Roof, right eave and back of a machine head; 300 a year. Datum: mid-width of the rollers, back of the front plate, top of the base plate (x right, y back, z up).

- Front plate outline: x ±146, top z 320, falling from x 95 at 28 degrees to z 293.
- End plate: outer face x -144, M5 threads at y 19 and 119, z 305.
- Side plates, 16 thick at x ±73.5, end at y 205 with M8 threads at z 32 and 274. These screws also hold a removable outlet; behind it the rollers must lie open.
- Adjusters with M10 nuts rise through the roof at x ±78, y 127.
- Emergency stop on the roof: M4 at x -50, y 159 and 195.
- A right-hand guard screws on (M5) at y 19 and 119, z 282.
- A gear sweeps to z 313. Gearbox and motor fill x 86 outward, up to z 204.

Dust, resin, alcohol.

One folded blank does the whole job: 2 mm aluminium 5052-H32, laser cut and bent on the press brake. The alloy folds without cracking and keeps the cover light to lift off.

The roof lies at z = 320, so its underside clears the gear by 5 mm. On the left a short hem laps over the end plate. On the right the sheet follows the 28 degree slope and drops to z = 208, just above the motor.

The back is folded down from the roof. Its opening is 133 mm wide, a little more than the gap between the side plates, so with the outlet removed both rollers lie open. Round the centre of each M8 hole 12.5 mm of sheet is kept, as full ears where the opening would cut in. The lower right corner is left off for the gearbox and motor.

Two 22 mm roof holes pass the adjusters' nuts. The left screw holes are 6 mm for M5, to absorb bending scatter. Those on the right are 6.4 mm for pressed-in nuts.

The part in OpenSCAD (millimetres):

```openscad
/* Top cover. Roof, eaves and back in one blank, drawn upside down above the rollers' middle. */

$fn = 96;
eps = 0.01;

PLATE = 12;
FRONT_Y = -125;
BASE_TOP = 2 * PLATE;
NIP_X = -16;
NIP_Z = 189;
SHEET = 2;
BEND_R = 2;
SEAM = 0.3;
SCREW_X = 73.5;
FRONT_T = 6;
SIDE_T = 16;
// from the rollers' axes forward to the front plate, and back to the side plates' ends
NIP_DEEP = 127;
NIP_BACK = 78;
REAR_ZS = [56, 298];
SPRING_D = 25;
COVER_W = 292;
COVER_TOP = 344;
COVER_EAVE = 317;
COVER_SLOPE = 28;
LEFT_HEM = 320;
RIGHT_HEM = 232;
ADJUST_HOLE = 22;
WALL_SCREW_Z = 329;
SCREW_LAND = 12.5; // sheet left round the centre of each chute screw
GUARD_SCREWS = [-100, 0];
HIGH_SCREW_Z = 306;
// emergency stop on the roof, in reach from front and back
STOP_X = -66;
STOP_Y = 58;
STOP_SCREWS = [-18, 18];
ROLL_Y = FRONT_Y + FRONT_T + NIP_DEEP;
FRAME_L = NIP_DEEP + NIP_BACK;
SIDE_IN = SCREW_X - SIDE_T / 2;
SIDE_OUT = SCREW_X + SIDE_T / 2;
SPRING_X = SIDE_IN + SPRING_D / 2;
EAVE_RUN = (COVER_TOP - COVER_EAVE) / tan(COVER_SLOPE);
FOLD = BEND_R + SHEET; // a square bend takes this off each leg
REAR_SCREWS = [for (x = [-SCREW_X, SCREW_X], z = REAR_ZS) [x, z - NIP_Z]];
CLEAR = [[4, 4.5], [5, 5.5], [6, 6.6], [8, 9]];
CLINCH_HOLE = 6.4;
WIDE_HOLE = 6; // the wide hole gives an M5 screw room for the bends' scatter

function setback(angle, radius = FOLD) = radius * tan(angle / 2);

// The head's outline from the front, about the nip.
function gable(low, inset = 0) =
    let (half = COVER_W / 2, top = COVER_TOP - inset)
    [for (p = [[half, low], [half, COVER_EAVE - inset], [half - EAVE_RUN, top], [-half, top], [-half, low]])
        [p[0], p[1] - NIP_Z]];

left = FOLD - COVER_W / 2;
right = COVER_W / 2 - EAVE_RUN - setback(COVER_SLOPE);
back = BEND_R - NIP_BACK;
length = FRAME_L - BEND_R - SEAM;
half = COVER_W / 2;
eave = COVER_TOP - COVER_EAVE;

// A bent sheet's section, all the way round inside a sharp-cornered outline.
module folded(outer) {
    difference() {
        offset(r = FOLD) offset(delta = -FOLD) polygon(outer);
        offset(r = BEND_R) offset(delta = -FOLD) polygon(outer);
    }
}

// roof with the left wall, the slope and the right wall
module cover() {
    difference() {
        translate([0, back + length, 0])
            rotate([90, 0, 0])
                linear_extrude(length)
                    difference() {
                        folded([
                            [-half, COVER_TOP],
                            [-half, 0],
                            [half - EAVE_RUN, 0],
                            [half, eave],
                            [half, COVER_TOP]
                        ]);
                        // the walls end at their hems
                        translate([-COVER_W, COVER_TOP - LEFT_HEM]) square([COVER_W, COVER_TOP]);
                        translate([0, COVER_TOP - RIGHT_HEM]) square([COVER_W, COVER_TOP]);
                    }

        // adjusters
        for (x = [-SPRING_X, SPRING_X])
            translate([x, 0, -eps])
                cylinder(d = ADJUST_HOLE, h = SHEET + 2 * eps);

        // stop holes
        for (y = STOP_SCREWS)
            translate([STOP_X - NIP_X, ROLL_Y - STOP_Y + y, -eps])
                cylinder(d = lookup(4, CLEAR), h = SHEET + 2 * eps);

        // wall screws
        for (wall = [[-1, WIDE_HOLE, WALL_SCREW_Z], [1, CLINCH_HOLE, HIGH_SCREW_Z]], y = GUARD_SCREWS)
            translate([wall[0] * half, ROLL_Y - y, COVER_TOP - wall[2]])
                rotate([0, 90, 0])
                    cylinder(d = wall[1], h = 4 * SHEET, center = true);
    }
}

// bend between the roof and the back
module back_bend() {
    wide = right - left - 2 * SHEET;
    size = 4 * FOLD;
    translate([left + SHEET, back - FOLD, 0])
        rotate([90, 0, 90])
            linear_extrude(wide)
                intersection() {
                    folded([[0, 0], [size, 0], [size, size], [0, size]]);
                    square(FOLD + SHEET + eps);
                }
}

// back, drawn about the nip
module panel() {
    translate([0, back - FOLD, COVER_TOP - NIP_Z])
        rotate([-90, 0, 0])
            linear_extrude(SHEET)
                difference() {
                    union() {
                        difference() {
                            polygon(gable(BASE_TOP + 1, FOLD + SHEET));
                            // with the chute off, both rollers and the floor lie open for cleaning
                            translate([0, REAR_ZS[1] - NIP_Z - COVER_TOP / 2])
                                offset(r = 6) offset(delta = -6)
                                    square([2 * SIDE_IN + 2, COVER_TOP], center = true);
                            // beside the right side plate
                            translate([SIDE_OUT + 1 + COVER_W / 2, RIGHT_HEM - NIP_Z - COVER_TOP / 2])
                                square([COVER_W, COVER_TOP], center = true);
                        }
                        // lands
                        for (p = REAR_SCREWS) translate(p) circle(SCREW_LAND);
                    }
                    // screw holes
                    for (p = REAR_SCREWS) translate(p) circle(d = lookup(8, CLEAR));
                }
}

union() {
    cover();
    back_bend();
    panel();
}
```
